- Passes a small servo motor's torque to the first wheel of its gear train.
- Datum: the pinion's end nearest the motor.
- Shaft: 1.5 mm steel, knurled to 1.58 mm over the crests from 0 to 2 mm, where it ends. The pinion must hold on it without glue.
- Wheel: 49 teeth, module 0.3, 20 degrees, profile shift -0.45, at 9 mm centres; its face lies from 0.4 to 1.4 mm. The reduction is 49:11.
- Load: 13.8 mN m at stall, both ways; up to 16,500 rpm, greased.
- Room: a fixed bore of 5.05 mm, with the motor's boss 0.2 mm below and a roof at 2.4 mm.
- The shop has no reamer under 2 mm.
- 20,000 a year.

The tooth load is small, 13.8 mN m / 1.65 mm = 8.4 N, so brass is strong enough. C360 turns, drills and hobs fast, and it is soft enough for the shaft's hard knurl to cut into.

That knurl also settles the bore. With no reamer this small, I drill it to 1.5 mm, and the crests, nominally 0.04 mm a side larger, bite wherever the drill ends up within its tolerance. A small countersink leads the shaft in.

The ratio and centres fix 11 teeth. A shift of +0.45 matches the wheel and thickens their roots, and leaves 0.66 mm of rim round the bore. Over the tips the pinion is 4.17 mm, so it clears the housing by 0.44 mm a side. At 2 mm long it covers the whole knurl and overlaps the wheel by at least 0.4 mm at each end. The teeth are bevelled at the free end so that they slide into mesh.

CAD program (CadQuery, mm):

```python
"""Motor pinion. The crests of the shaft's knurl cut into its bore"""

from math import acos, cos, pi, radians, sin, sqrt, tan
import cadquery as cq

EDGE = 0.2  # broken edges
MODULE, TEETH, SHIFT = 0.3, 11, 0.45
PRESSURE_ANGLE = 20
PINION_LASH = 0.01  # taken off the teeth
PINION_FILLET = 0.3  # radius at the roots, in modules
GEAR_CHAMFER = 0.1
MOTOR_PINION_L = 2
MOTOR_SHAFT = 1.5

tip_d = MODULE * (TEETH + 2 + 2 * SHIFT)
root_d = MODULE * (TEETH - 2.5 + 2 * SHIFT)


def polar(r, angle):
    return r * cos(angle), r * sin(angle)


def tooth_lead_in(z):
    """The ring that is taken off the ends of the teeth at height z, so that they slide into mesh."""
    outside = tip_d / 2 + EDGE
    return (
        cq.Workplane("XZ")
        .polyline([(outside, z), (outside - 2 * EDGE, z), (outside, z - 2 * EDGE)])
        .close()
        .revolve(360, (0, 0), (0, 1))
    )


def half_tooth(r):
    """Half the angle that a tooth takes at radius r; below the base circle the flank is radial."""
    pressure = radians(PRESSURE_ANGLE)
    roll = acos(min(1, MODULE * TEETH / 2 * cos(pressure) / r))
    return (pi / 2 + 2 * SHIFT * tan(pressure) - PINION_LASH / MODULE) / TEETH + tan(pressure) - pressure - tan(roll) + roll


def root_fillet():
    """The fillet between flank and root circle: its radius, and the radius of the gear at which it leaves the flank."""
    radius = MODULE * PINION_FILLET
    centre, base = root_d / 2 + radius, MODULE * TEETH / 2 * cos(radians(PRESSURE_ANGLE))
    unwound = sqrt(max(centre ** 2 - base ** 2, radius ** 2)) - radius
    return radius, sqrt(centre ** 2 - radius ** 2 - 2 * radius * unwound)


def gear_profile():
    """Involute teeth, the first on +x; each flank runs into the root circle on a tangent fillet."""
    tip, root, pitch = tip_d / 2, root_d / 2, 2 * pi / TEETH
    radius, foot = root_fillet()
    radii = [foot + (tip - foot) * (k / 6) ** 2 for k in range(7)]
    at_foot, at_tip = half_tooth(foot), half_tooth(tip)
    at_root = at_foot + acos((foot ** 2 + (root + radius) ** 2 - radius ** 2) / (2 * foot * (root + radius)))
    teeth = cq.Workplane("XY").moveTo(*polar(root, -at_root))
    for middle in (k * pitch for k in range(TEETH)):
        teeth = (
            teeth.radiusArc(polar(foot, middle - at_foot), radius)
            .spline([polar(r, middle - half_tooth(r)) for r in radii[1:]], includeCurrent=True)
            .threePointArc(polar(tip, middle), polar(tip, middle + at_tip))
            .spline([polar(r, middle + half_tooth(r)) for r in radii[-2::-1]], includeCurrent=True)
            .radiusArc(polar(root, middle + at_root), radius)
            .threePointArc(polar(root, middle + pitch / 2), polar(root, middle + pitch - at_root))
        )
    return teeth.close()


result = (
    gear_profile()
    .extrude(MOTOR_PINION_L)
    .cut(tooth_lead_in(MOTOR_PINION_L))
    .faces("<Z")
    .workplane(origin=(0, 0, 0))
    .cskHole(MOTOR_SHAFT, MOTOR_SHAFT + 2 * GEAR_CHAMFER, 90)
)
```
